A 48 V foil heater under a wafer chuck would couple its noise into the guard plate above it, and so into measurements of very small currents. This earthed screen lies between the two.

- It is held on the underside of an insulating film 152 mm across, which touches the guard plate; the heater lies against its other side.
- The film has a hole of 12 mm for a sensor, at x 12, y 0 from the centre, and six of 6.2 mm for screws, at radius 52, every 60° from 30°. Sensor and screws are at the guard's potential.
- Guard and screen differ by up to 500 V: keep 3 mm back from every edge of the film.
- 480 W passes through it; the heater may reach an estimated 210 °C.
- An earth lead, AWG16, joins it from below at x -50, y 44.
- Sixty are made a year.

The screen should cover as much of the heater as the voltage allows. So its outline is the film's, drawn in by 3 mm everywhere: 146 mm across, with a hole of 18 mm for the sensor and six of 12.2 mm for the screws. Current would have to creep along 3 mm of film to get round an edge.

It is cut by laser from stainless steel 304, 0.3 mm thick. The earth lead can be welded to that; at 210 °C ordinary solder would be close to melting or past it. There is no hole at the weld, which lies 6 mm inside the rim.

Stainless steel conducts heat poorly, but at this thickness it hardly matters: 480 W x 0.0003 m / (16 W/mK x 0.0158 m²) = 0.6 K. The sheet stays flat and plain, so that film and heater lie against it over its whole face.

The part in FreeCAD (millimetres):

```python
"""Shield foil. Earthed, to keep the heater's noise from the guard. Silicone adhesive holds it on its insulator, back from all that touches the guard plate."""

import FreeCAD as App
import Part
from FreeCAD import Vector
from math import cos, radians, sin


def polar(r, angle, z=0):
    return Vector(r * cos(radians(angle)), r * sin(radians(angle)), z)


def circle(r, angles, z):
    return [polar(r, angle, z) for angle in angles]


HEATER_D = 152
SHIELD_T = 0.3
CREEPAGE = 3
HEATER_SCREWS = circle(52, range(30, 360, 60), 0)
HEATER_BUSH_SEAT = (6.2, 1)
SENSOR_AT = Vector(12, 0, 0)
SENSOR_HOLE = 12


def heater_layer(thickness, margin=0):
    """A disc of the heater pack, with holes for the screws' bushes and the sensor."""
    disc = Part.makeCylinder(HEATER_D / 2 - margin, thickness)
    holes = [Part.makeCylinder(SENSOR_HOLE / 2 + margin, thickness, SENSOR_AT)]
    holes += [Part.makeCylinder(HEATER_BUSH_SEAT[0] / 2 + margin, thickness, at) for at in HEATER_SCREWS]
    return disc.cut(holes)


result = heater_layer(SHIELD_T, CREEPAGE)
Part.show(result)
```
